The front caster of a 4 kg floor robot swivels on this upright stem. Heights are from the lower mouth of its bearing, a plain 4.2 mm hole 14 mm long in the plastic chassis. The acetal fork fills the 4 mm below that mouth and has a 3.94 mm bore; it must turn with the stem. The caster's wheel, 22 mm across, has its axle 17 mm below the mouth and 6 mm behind the stem, so there is little room under the fork.

Above the bearing there are 14 mm of free height. When the robot is lifted the caster must stay in, held by a stock 3.2 mm E-clip, 0.6 mm thick, on top of the bearing. Running into a threshold can push the axle back with 29 N. Floors may be damp. Make 300,000 a year.

The push on the axle bends the stem most at the bearing's mouth: 29 N x 17 mm = 490 N mm. A 4 mm shank has a section modulus of 6.3 mm³, so it sees 78 MPa, which is easy for steel.

A plain shank with a head suits cold heading at this volume: one blow from wire, with the clip's groove rolled afterwards and zinc against damp. Turning would waste the stock around the head.

The head is 6.8 mm across and only 1.4 mm thick, because the wheel passes close beneath it. It carries the fork when the robot is lifted. The 4 mm shank presses 0.06 mm into the fork's bore and runs with 0.2 mm of clearance in the chassis. The groove is 0.65 mm wide and starts 0.1 mm above the bearing, so the clip holds without clamping. The tip is chamfered to enter fork and chassis.

The part in CadQuery (millimetres):

```python
"""Caster stem, upright. z = 0 is the floor; the bearing runs from its lower mouth at z = 28 up to STEM_TOP."""

import cadquery as cq

STEM_D, STEM_HEAD_Z, STEM_TOP, STEM_GROOVE = 4, 24, 42, 3.2

STEM_PROFILE = [
    (0, STEM_HEAD_Z - 1.4),
    (3.4, STEM_HEAD_Z - 1.4),
    (3.4, STEM_HEAD_Z),
    (STEM_D / 2, STEM_HEAD_Z),
    (STEM_D / 2, STEM_TOP + 2.3),
    (1.7, STEM_TOP + 2.6),
    (0, STEM_TOP + 2.6),
]

stem = cq.Workplane("XZ").polyline(STEM_PROFILE).close().revolve(360, (0, 0), (0, 1))

groove = (
    cq.Workplane("XY", origin=(0, 0, STEM_TOP + 0.1))
    .circle(5 / 2)
    .circle(STEM_GROOVE / 2)
    .extrude(0.75 - 0.1)
)

result = stem.cut(groove)
```
